- Job: the front cover of a robot's mast, which frames its screen and depth camera.
- Datum: middle of the lower front edge; height up, depth to the rear.
- The front leans back by 4 degrees. Measured up it, a screen glass of 227 x 303 mm is centred at 208, and a camera window of 195 x 31 mm with round ends at 412. Both are flush, and their housings reach 4.5 mm further all round behind the cover.
- Rear cover: the seam is 51 deep at the bottom and leans back by 3 degrees. Half the width there is 154 mm, falling by 2.6 degrees going up. From 448 high the seam bends to the rear with a radius of 35, and at 470 it reaches the cap.
- Top cap: it takes over at depth 84, where the top is 525 high. The top falls forward by 16 degrees.
- Screen and rear cover have their own supports. Two aluminium strips, screwed to the mast with the rear cover, run up behind the side seams and reach 22 mm forward of them to hold this cover.
- Rain, sun, a person leaning on it. 60 a year.

The cover is a shallow shell with rounded edges and no undercut, so it is formed from one ABS sheet over a raised tool. At 60 a year that needs no steel mould, and there is no seam on the side that people face.

The tool draws toward the front. The sides therefore narrow forward by 2 degrees each, which lets the shell come off.

Edges beside the front are rounded to 18 mm, and the shoulder between front and top to 75, so the sheet doesn't thin out at a sharp corner. The wall is 3 mm.

Both windows are routed from the front after forming: 228 x 304 and 196 x 32 mm. That leaves about half a millimetre round each glass, but 0.9 above and below the screen, because the cutter runs level through a leaning front. The housings behind lap the edge by 3.4 to 4 mm, where they are sealed. The rear edges are routed from the sides to meet the other cover and the cap. The two strips are bonded inside the sides; they hold the cover and close the seam from behind up to 431 high. The 35 mm from there to the cap's lip have nothing behind them and would let rain in, so they must be filled with silicone once the rear cover is on. The strips are also drawn tight on the ABS, with no room for glue. Over half their length of 426 mm, 40 K move ABS and aluminium 0.6 mm apart (213 x 40 x 0.000067), which can tear a thin bond at its ends. In front of the seam the strips must therefore step 2 mm inward, with elastic polyurethane in the gap; it then shears by under 30%. White paint keeps the sun off the plastic.

CAD program (FreeCAD, mm):

```python
"""Mast front, in the robot's frame: x forward, y left, z up. The brief's datum lies at x = 568, y = 0, z = 666.

The black shell is the rear cover; the white one is this cover and the top cap.
"""

import math

import FreeCAD as App
import Part
from FreeCAD import Vector


def cos(angle):
    return math.cos(math.radians(angle))


def tan(angle):
    return math.tan(math.radians(angle))


WALL = 3
GAP = 1
GLUE_GAP = 3  # glue between the robot's deck and its rim; here it only helps to set the deck's height
HALF_L = 572
HALF_W = 372
RIM_TOP = 500
NOSE_Z = 582
NOSE_BACK_X = 524
DECK_Z = RIM_TOP - WALL - GLUE_GAP
MAST_X, MAST_REAR, MAST_Y, MAST_TAPER, MAST_DRAFT = 418, 322, 158, 2.6, 2
SPLIT_X, SPLIT_LEAN, SPLIT_R = NOSE_BACK_X - WALL, 3, 35  # where the black shell meets the white one
FACE_X, FACE_Z, FACE_LEAN, FACE_EDGE_R = 568, 666, 4, 18
CAP_Z, CAP_H, CAP_SLOPE, SHOULDER_R, CAP_SEAM_X = 1210, 50, 16, 75, 484
SCREEN_AT, SCREEN_W, SCREEN_H, SLOT_AT, SLOT_W, SLOT_H = 208, 228, 304, 412, 196, 32
NECK_TOP = 1268


def figure(corners):
    """Face of a polygon in the XY plane; a corner (u, v, r) is rounded by r."""
    points = [Vector(c[0], c[1], 0) for c in corners]
    count = len(points)
    starts, ends, arcs = [], [], []
    for i, (p, c) in enumerate(zip(points, corners)):
        if len(c) < 3:
            starts.append(p)
            ends.append(p)
            arcs.append(None)
            continue
        r = c[2]
        back = (points[i - 1] - p).normalize()
        ahead = (points[(i + 1) % count] - p).normalize()
        half = back.getAngle(ahead) / 2
        inward = (back + ahead).normalize()
        start = p + back * (r / math.tan(half))
        end = p + ahead * (r / math.tan(half))
        middle = p + inward * (r / math.sin(half) - r)
        starts.append(start)
        ends.append(end)
        arcs.append(Part.Arc(start, middle, end).toShape())
    edges = []
    for i in range(count):
        if arcs[i]:
            edges.append(arcs[i])
        edges.append(Part.LineSegment(ends[i], starts[(i + 1) % count]).toShape())
    return Part.Face(Part.Wire(edges))


def extrude_side_view(face):
    """Solid of a side view (x, z), as wide as the robot."""
    face.Placement = App.Placement(Vector(0, -HALF_W, 0), App.Rotation(Vector(1, 0, 0), 90))
    return face.extrude(Vector(0, 2 * HALF_W, 0))


def drafted(low, high):
    """The solid between two plans, with true planes between their straight sides."""
    outlines = [low, high]
    for i in range(len(low)):
        j = (i + 1) % len(low)
        outlines.append([low[i], low[j], high[j], high[i]])
    faces = [Part.Face(Part.makePolygon(points + [points[0]])) for points in outlines]
    return Part.Solid(Part.Shell(faces))


def split_x(z):
    return SPLIT_X - (z - NOSE_Z) * tan(SPLIT_LEAN)


def mast_y(x, z):
    """Half width of the white shell; it narrows away from the line where it meets the black one."""
    return MAST_Y - (z - NOSE_Z) * tan(MAST_TAPER) - (x - split_x(z)) * tan(MAST_DRAFT)


def cap_z(x):
    return CAP_Z - (x - MAST_X) * tan(CAP_SLOPE)


def mast_plan(depth, z, front):
    rear = MAST_REAR + depth
    half = [(rear, mast_y(rear, z) - depth), (front, mast_y(front, z) - depth)]
    return [Vector(x, y, z) for x, y in half] + [Vector(x, -y, z) for x, y in reversed(half)]


def mast_skin(depth, z0=DECK_Z - 10, z1=NECK_TOP, front=HALF_L + 20):
    return drafted(mast_plan(depth, z0, front), mast_plan(depth, z1, front))


def meeting(x, z, lean, top):
    """Where a line that leans back from (x, z) meets the slope that is top high on the mast's axis."""
    rise = (top - (x - MAST_X) * tan(CAP_SLOPE) - z) / (1 - tan(lean) * tan(CAP_SLOPE))
    return x - rise * tan(lean), z + rise


def mast_back_outline(z=DECK_Z + GAP):
    """The black shell, seen from the side."""
    rear, crest = MAST_REAR - 15, MAST_REAR + WALL + 1
    return figure([(rear, z), (SPLIT_X, z), (SPLIT_X, NOSE_Z),
                   (*meeting(SPLIT_X, NOSE_Z, SPLIT_LEAN, CAP_Z - CAP_H), SPLIT_R),
                   (crest, cap_z(crest) - CAP_H), (rear, cap_z(rear) - CAP_H)])


def hood_of_mast(depth, z0=FACE_Z):
    """The white skin that runs up the mast's front and over its top, from the mast's axis forward."""
    x = FACE_X - depth / cos(FACE_LEAN) - (z0 - FACE_Z) * tan(FACE_LEAN)
    top = CAP_Z - depth / cos(CAP_SLOPE)
    side_view = figure([(MAST_X, z0), (x, z0), (*meeting(x, z0, FACE_LEAN, top), SHOULDER_R - depth), (MAST_X, top)])
    skin = mast_skin(depth).common(extrude_side_view(side_view))
    # the edges along both sides of the face, the shoulder and the top
    edges = [e for e in skin.Edges
             if abs(e.CenterOfMass.y) > 1 and e.CenterOfMass.z > z0 + 1 and e.CenterOfMass.x > MAST_X + 1]
    return skin.makeFillet(FACE_EDGE_R - depth, edges)


def screen_outline():
    u, low, high = SCREEN_W / 2, SCREEN_AT - SCREEN_H / 2, SCREEN_AT + SCREEN_H / 2
    return figure([(u, low, 6), (u, high, 6), (-u, high, 6), (-u, low, 6)])


def slot_outline():
    r = SLOT_H / 2
    u = SLOT_W / 2 - r
    low, high = SLOT_AT - r, SLOT_AT + r
    return Part.Face(Part.Wire([
        Part.LineSegment(Vector(-u, low, 0), Vector(u, low, 0)).toShape(),
        Part.Arc(Vector(u, low, 0), Vector(u + r, SLOT_AT, 0), Vector(u, high, 0)).toShape(),
        Part.LineSegment(Vector(u, high, 0), Vector(-u, high, 0)).toShape(),
        Part.Arc(Vector(-u, high, 0), Vector(-u - r, SLOT_AT, 0), Vector(-u, low, 0)).toShape(),
    ]))


def face_windows():
    """Windows of the screen and the depth camera, cut straight back through the face."""
    windows = []
    for at, outline in ((SCREEN_AT, screen_outline()), (SLOT_AT, slot_outline())):
        outline.Placement = App.Placement(Vector(SPLIT_X, 0, FACE_Z - at * (1 - cos(FACE_LEAN))),
                                          App.Rotation(Vector(1, 1, 1), 120))
        windows.append(outline.extrude(Vector(FACE_X - SPLIT_X, 0, 0)))
    return windows


def white_wall():
    """Feature: the white shell of the mast, front and cap in one."""
    wall = hood_of_mast(0).cut(hood_of_mast(WALL, FACE_Z - 10))
    return wall.cut(extrude_side_view(mast_back_outline()))


part = white_wall()
front = Part.makeBox(200, 2 * HALF_W, 1000, Vector(CAP_SEAM_X, -HALF_W, DECK_Z))
part = part.common(front)
for window in face_windows():
    part = part.cut(window)

result = part
Part.show(result)
```
